An obstacle sensor must look straight ahead from inside a robot's nose. This part holds it above the chassis plate.

Datum: the plate's top, on the line through the two mounting threads; y forward, z up, mm.
- Threads: M4 at x ±28.
- Sensor: 42 wide, 20 high, 18 g. Its flat back stands at y −9 and its centre at z 73. Two M3 threads in its back at x ±15; its lead leaves from the middle of the back.
- The body's front wall is 9 ahead of the threads at x ±35, and further off in the middle.
- The robot drives over 2 mm steps at 1.5 m/s, and the sensor's aim must not shake.
- Both the sensor and the stand are fitted with hex keys.
- Quantity: 4,000 a year.

One bend is enough: a foot on the plate and an upright for the sensor. I cut it by laser from 1.5 mm galvanised sheet, which needs no further coating indoors.

The foot points forward, under the sensor, and ends 6 mm ahead of its screws, clear of the front wall. The upright's front face lies at y −9 and takes the sensor's back directly. A 15 mm hole in its middle lets the lead out, with the two M3 holes either side.

Shaking decides the width. At 70 mm wide, the upright, with its foot bending as far as the screws, has a stiffness of about 23 N/mm at the sensor's height. With the sensor and its own share of mass, some 43 g, it swings at around 116 Hz, too fast for mat edges to build up. The same width puts 7 mm of sheet outside each foot screw's centre.

The model, in CadQuery:

```python
"""Sensor stand. The origin is on the floor under the robot's middle; the brief's datum lies at y 221, z 18."""

import cadquery as cq

PLATE_Z = 15
PLATE_T = 3
SENSOR_Z = 91
SENSOR_Y = 212
SENSOR_SCREW_X = 15
STAND_T = 1.5
M3_FREE = 3.4
M4_FREE = 4.5
PLATE_TOP = PLATE_Z + PLATE_T
SENSOR_FEET = [(s * 28, SENSOR_Y + 9) for s in (-1, 1)]

# A bent strip, with an inside radius of one thickness
stand = (
    cq.Workplane("YZ")
    .polyline([
        (SENSOR_Y - STAND_T, PLATE_TOP),
        (SENSOR_Y + 15, PLATE_TOP),
        (SENSOR_Y + 15, PLATE_TOP + STAND_T),
        (SENSOR_Y, PLATE_TOP + STAND_T),
        (SENSOR_Y, SENSOR_Z + 11),
        (SENSOR_Y - STAND_T, SENSOR_Z + 11),
    ])
    .close()
    .extrude(SENSOR_FEET[1][0] + 7, both=True)
    .edges(cq.selectors.NearestToPointSelector((0, SENSOR_Y, PLATE_TOP + STAND_T)))
    .fillet(STAND_T)
    .edges("<Y and <Z")
    .fillet(2 * STAND_T)
)

foot_holes = (
    cq.Workplane("XY", origin=(0, 0, PLATE_TOP))
    .pushPoints(SENSOR_FEET)
    .circle(M4_FREE / 2)
    .extrude(STAND_T)
)
sensor_holes = (
    cq.Workplane("XZ", origin=(0, SENSOR_Y, SENSOR_Z))
    .circle(7.5)
    .pushPoints([(-SENSOR_SCREW_X, 0), (SENSOR_SCREW_X, 0)])
    .circle(M3_FREE / 2)
    .extrude(STAND_T)
)

result = stand.cut(foot_holes).cut(sensor_holes)
```
